This shaft carries a drive wheel of a powered wheelchair and takes its torque from a worm wheel; positions are from the gearbox's middle, positive toward the road wheel. The worm wheel has a 20 mm bore from -17 to +11 and a 6 x 6 x 25 key; two 6004 bearings (20 x 42 x 12) sit outside it from 17 to 29 on either side, followed on the wheel side by a hardened seal ring of 20 x 25 x 17, then the wheel's hub, bored 17 mm from 46 to 95.5, with a 5 x 5 x 40 key, a 2.5 mm washer and an M12 lock nut 14.4 mm high. The road wheel puts up to 1.8 kN on it at 86 mm, the torque peaks at 60 N m, and we build 600 a year.

The bending stress is highest where the shaft steps down to the hub's 17 mm bore, at 45 mm. There 1,800 N × 41 mm makes 74 N m, or 153 MPa, and the torque adds 62 MPa of shear. The step and the keyway raise both, so I turn the shaft from pre-hardened 42CrMo4, which needs no heat treatment afterwards. With sharp inside corners at the step and on both sides of the collar, the turning shaft could crack there from fatigue and lose the wheel. So the step has a radius of 0.8 mm, which ends 0.2 mm short of the hub and holds the bending peak there to about 1.9 × 153 = 290 MPa. The collar's two corners have 0.4 mm, which clears the 0.5 mm chamfer of the worm wheel's bore and the bearing's 0.6 mm corner.

A 26 mm collar from 11 to 17 locates everything. The worm wheel butts on one side of it, the outer bearing on the other. The step lies 1 mm inside the seal ring's end, so the nut clamps hub, ring and bearing against the collar and not the hub against the step.

Bearing seats are 20.01 mm for a light press. The seal ring's seat is 19.98 mm, so it slides on. Two keyways are milled in line. The M12 thread ends at 114 mm, just past the nut.

CAD program (CadQuery, mm):

```python
"""Output shaft."""

import cadquery as cq

BEARING_GRIP = 0.01
SHAFT_COLLAR = 11
SHAFT_BEARING = 17
TRACK_L = 17
HUB_START = SHAFT_BEARING + 12 + TRACK_L
SHAFT_SHOULDER, SHAFT_D, SHAFT_THREAD, SHAFT_END = HUB_START - 1, 17, 94.5, 114
WHEEL_KEY, HUB_KEY, KEY_GRIP = (6, 25, -3, 3.5), (5, 40, 70, 3), 0.02  # DIN 6885 A: width, length, middle, depth in the shaft; keyways P9
STEP_FILLET, COLLAR_FILLET = 0.8, 0.4  # against fatigue cracks; they stay clear of the hub, the worm wheel and the bearing

seat, land, end = 10 + BEARING_GRIP / 2, 9.99, SHAFT_BEARING + 12
hub_seat = SHAFT_D / 2 - 0.01

# half the section as (radius, z), with its chamfers
shaft = (
    cq.Workplane("XZ")
    .polyline([
        (0, -end), (seat - 0.6, -end), (seat, -end + 0.6),
        (seat, SHAFT_COLLAR), (13, SHAFT_COLLAR), (13, SHAFT_BEARING), (seat, SHAFT_BEARING),
        (seat, end), (land, end + 1),
        (land, SHAFT_SHOULDER - 0.4), (land - 0.4, SHAFT_SHOULDER), (hub_seat, SHAFT_SHOULDER),
        (hub_seat, SHAFT_THREAD - 0.6), (hub_seat - 0.6, SHAFT_THREAD),
        (4.7, SHAFT_THREAD), (4.7, SHAFT_THREAD + 3), (6, SHAFT_THREAD + 3),
        (6, SHAFT_END - 1.2), (6 - 1.2, SHAFT_END), (0, SHAFT_END),
    ])
    .close()
    .revolve(360, (0, 0, 0), (0, 1, 0))
)

for z, r, radius in (
    (SHAFT_COLLAR, seat, COLLAR_FILLET),
    (SHAFT_BEARING, seat, COLLAR_FILLET),
    (SHAFT_SHOULDER, hub_seat, STEP_FILLET),
):
    shaft = shaft.edges("%CIRCLE").filter(
        lambda e: abs(e.Center().z - z) < 0.1 and abs(e.radius() - r) < 0.01
    ).fillet(radius)  # the inside corner

for (width, length, middle, depth), r in ((WHEEL_KEY, 10), (HUB_KEY, SHAFT_D / 2)):
    keyway = (
        cq.Workplane(cq.Plane(origin=(r - depth, 0, middle), xDir=(0, 0, 1), normal=(1, 0, 0)))
        .slot2D(length, width - KEY_GRIP)
        .extrude(depth)
    )
    shaft = shaft.cut(keyway)

result = shaft
```
